Each side of a lifting linkage has a bell crank that is pulled by a short link, and this pin joins the two. Distances are from the module's centre plane: the short link lies from 25 to 31 mm with a bush of 12 mm bore whose flange ends at 32 mm, and the crank is a 6 mm aluminium plate from 38 to 44 mm with a 10 mm hole. A cylinder reaches out to 20 mm on the inside and a side plate begins at 55 mm on the outside. The link pulls with up to 770 N while the joint turns about 74°, in rain and grit. The link must be removable. Make 24 a year.

The pin hangs from the crank like a cantilever. The pull acts at 28 mm, 10 mm from the plate, so its root carries 770 × 10 = 7.7 N·m. On a 10 mm section that is about 77 MPa, which stainless 303 takes, and it needs no coating as a journal.

- **Root:** 10.045 mm in diameter, pressed through the full 6 mm of the plate.
- **Collar:** 20 mm across, filling the gap from 32.25 to 38 mm. It seats on the plate to hold the pin square, and it guides the bush's flange with 0.25 mm of play.
- **Journal:** 11.96 mm, with a circlip groove inside the link. It ends at 22.35 mm, clear of the cylinder.
- **Tail:** 9.8 mm in diameter, running out to 53.5 mm. It enters the hole first and lines the pin up for pressing.

A 4 mm hole is drilled 13 mm deep into the journal's end.

The model, in OpenSCAD:

```openscad
// Crank pin.

$fn = 96;

RUN = 0.04;    // off a running shaft
PRESS = 0.045; // onto a pressed one
EDGE = 0.5;    // chamfer
PLAY = 0.25;
CLIP_PLAY = 0.1;
PIN = 10;
BIG_PIN = 12;
PIN_TIP = 1.3;
PIN_BORE = 4;
BUSH_FLANGE = 1;
CIRCLIP = [11.5, 1]; // DIN 471: groove, thickness
LINK_T = 6;
CRANK_IN = 38;
CRANK_PIN_END = 53.5;
CRANK_COLLAR = 20;
SHORT_IN = 25;
CRANK_OUT = CRANK_IN + LINK_T;
SHORT_OUT = SHORT_IN + LINK_T;
eps = 0.01;

function toward(a, b, size) = a + size * (b - a) / norm(b - a);

// Half section of a turned piece, as [diameter, z]; a third number chamfers that corner.
module section(corners) {
    n = len(corners);
    p = [for (c = corners) [c[0] / 2, c[1]]];
    polygon([
        for (i = [0 : n - 1])
            each len(corners[i]) > 2
                ? [toward(p[i], p[(i + n - 1) % n], corners[i][2]),
                   toward(p[i], p[(i + 1) % n], corners[i][2])]
                : [p[i]]
    ]);
}

// The height of a drill's point.
function point(d) = d / 2 / tan(70);

module drilled(d, depth) {
    rotate_extrude()
        section([[0, eps], [d, eps], [d, -depth], [0, -depth - point(d)]]);
}

face = SHORT_OUT + BUSH_FLANGE + PLAY;

// The end of the pin, with its DIN 471 groove.
groove = CIRCLIP[0];
clip_face = SHORT_IN - PLAY;
outer = clip_face - CIRCLIP[1] - CLIP_PLAY;
pin_start = outer - PIN_TIP;

difference() {
    rotate_extrude()
        section([
            [0, pin_start],
            [BIG_PIN - RUN, pin_start, EDGE],
            [BIG_PIN - RUN, outer],
            [groove, outer],
            [groove, clip_face],
            [BIG_PIN - RUN, clip_face],
            [BIG_PIN - RUN, face],
            [CRANK_COLLAR, face, 0.3],
            [CRANK_COLLAR, CRANK_IN, 0.3],
            [PIN + PRESS, CRANK_IN],
            [PIN + PRESS, CRANK_OUT],
            [PIN - 0.2, CRANK_OUT + 1],
            [PIN - 0.2, CRANK_PIN_END, EDGE],
            [0, CRANK_PIN_END]
        ]);
    translate([0, 0, pin_start])
        rotate([180, 0, 0])
            drilled(PIN_BORE, CRANK_IN - SHORT_IN);
}
```
